A delivery robot stands on swivel castors that are taller than its floor clearance, so each is hung above an opening in the bottom plate. Datum: the swivel axis, with z = 0 at the floor.
- The castor's 60 x 60 mm top plate seats at z = 88, with four M6 screws on a 46 mm square, driven from below. Its wheel trails the axis by 20 mm and sweeps a radius of 54 mm.
- The bottom plate's top is at z = 46. Its opening has a radius of 57 mm, and M6 threads lie at (±73.5, ±14).
- At some places M4 standoffs for a lid stand on top, at (-45, ±20).
- Stay within 90 mm of the axis in x, with the corners trimmed, as the robot's skirt curves close by.
- Worst load: half the loaded robot on one castor, 450 N upward.
- Indoors, with mop water. 12,000 a year.

At 12,000 a year a compound die pays. The blank is cut and pierced in one stroke, then bent to a hat and zinc-plated; no welding is needed.

The hat is 3 mm S235 and 64 mm wide. Its legs stand 57 mm from the axis, in line with the opening and clear of the turning castor. The feet run out to 82 mm, with 12 mm corner chamfers.

The castor pushes up, so the top bends between the legs. With the wheel trailing toward one leg, that leg takes 450 x 78.5/117 = 302 N, which makes 302 x 35.5 = 10.7 N m at the castor's screws. Two 8.7 mm nut holes leave 46.6 mm of width there: 153 MPa, two thirds of the yield stress. The feet pull on their screws 15 mm outside the legs, at about 70 MPa.

Holes for M6 clinch nuts give the castor's screws a thread in thin sheet. Every bracket also has the two M4 nut holes, so one part serves all places.

The model, in FreeCAD:

```python
"""Castor bracket. A hat over a castor's opening; z = 0 is the floor."""

import math
import FreeCAD as App
import Part
from FreeCAD import Vector

SIDES = (1, -1)  # the robot's left is +x, its front -y
FAR = 700  # cutters reach this far
CLEAR = {3: 3.4, 4: 4.5, 5: 5.5, 6: 6.6, 8: 9}  # ISO 273 clearance holes
CLINCH = {4: (5.4, 7.9, 2), 6: (8.7, 11, 4)}  # self-clinching nuts: hole, body, height
PLATE_Z, PLATE_T = 40, 6
PLATE_TOP = PLATE_Z + PLATE_T
CASTOR_H = 88
CASTOR_HOLES = 46
CASTOR_PLATE = 60
CASTOR_ROOM, HAT_T, HAT_FOOT, HAT_BOLTS = 57, 3, 82, (147, 28)
HAT_STUDS = (45, 20)  # inboard of, and before and behind the swivel


def both_sides(corners):
    """Corners on the left, then their mirror images on the right."""
    return [*corners, *[(-c[0], *c[1:]) for c in corners[::-1]]]


def outline(corners):
    """A flat face from corners (x, y) or (x, y, radius)."""
    arcs = []
    for before, corner, after in zip([corners[-1], *corners], corners, [*corners[1:], corners[0]]):
        at, r = Vector(corner[0], corner[1], 0), corner[2] if len(corner) > 2 else 0
        if not r:
            arcs.append((at,))
            continue
        a = (Vector(before[0], before[1], 0) - at).normalize()
        b = (Vector(after[0], after[1], 0) - at).normalize()
        half = a.getAngle(b) / 2
        middle = (a + b).normalize()
        arcs.append((at + a * (r / math.tan(half)), at + middle * (r / math.sin(half) - r), at + b * (r / math.tan(half))))
    edges = []
    for p, q in zip(arcs, arcs[1:] + arcs[:1]):
        if len(p) == 3:
            edges.append(Part.Arc(*p).toShape())
        edges.append(Part.LineSegment(p[-1], q[0]).toShape())
    return Part.Face(Part.Wire(edges))


def bent(line, t, r=None):
    """The section of a sheet of thickness t, bent along this middle line with the inside radius r."""
    r, points = r or t, [Vector(x, y, 0) for x, y in line]
    ways = [(b - a).normalize() for a, b in zip(points, points[1:])]
    flanks = {1: [], -1: []}
    for at, a, b in zip(points, ways[:1] + ways, ways + ways[-1:]):
        mitre, turn = Vector(0, 0, 1).cross(a + b) * (1 / (1 + a.dot(b))), a.cross(b).z
        for side, flank in flanks.items():
            corner = at + mitre * (side * t / 2)
            flank.append((corner.x, corner.y, 0 if abs(turn) < 1e-6 else r if turn * side > 0 else r + t))
    return outline(flanks[-1] + flanks[1][::-1])


def grid(across_x, along_y):
    return [(sx * across_x / 2, sy * along_y / 2) for sx in SIDES for sy in SIDES]


def holes(d, points, depth=FAR):
    """Upright drills at these points, to both sides."""
    return [Part.makeCylinder(d / 2, 2 * depth, Vector(x, y, -depth)) for x, y in points]


HAT_NUTS = [(-HAT_STUDS[0], s * HAT_STUDS[1]) for s in SIDES]

leg, low, top = CASTOR_ROOM + HAT_T / 2, PLATE_TOP + HAT_T / 2, CASTOR_H + HAT_T / 2
half_width = CASTOR_PLATE / 2 + 2
section = bent(both_sides([(HAT_FOOT, low), (leg, low), (leg, top)]), HAT_T)
section.rotate(Vector(0, 0, 0), Vector(1, 0, 0), 90)
section.translate(Vector(0, -half_width, 0))
hat = section.extrude(Vector(0, 2 * half_width, 0))

ends = [e for e in hat.Edges if abs(e.CenterOfMass.x) > HAT_FOOT - 0.01 and e.BoundBox.YLength < 0.01]
hat = hat.makeChamfer(12, ends)
for d, points in ((CLINCH[6][0], grid(CASTOR_HOLES, CASTOR_HOLES)), (CLEAR[6], grid(*HAT_BOLTS)), (CLINCH[4][0], HAT_NUTS)):
    hat = hat.cut(holes(d, points))

result = hat
Part.show(result)
```
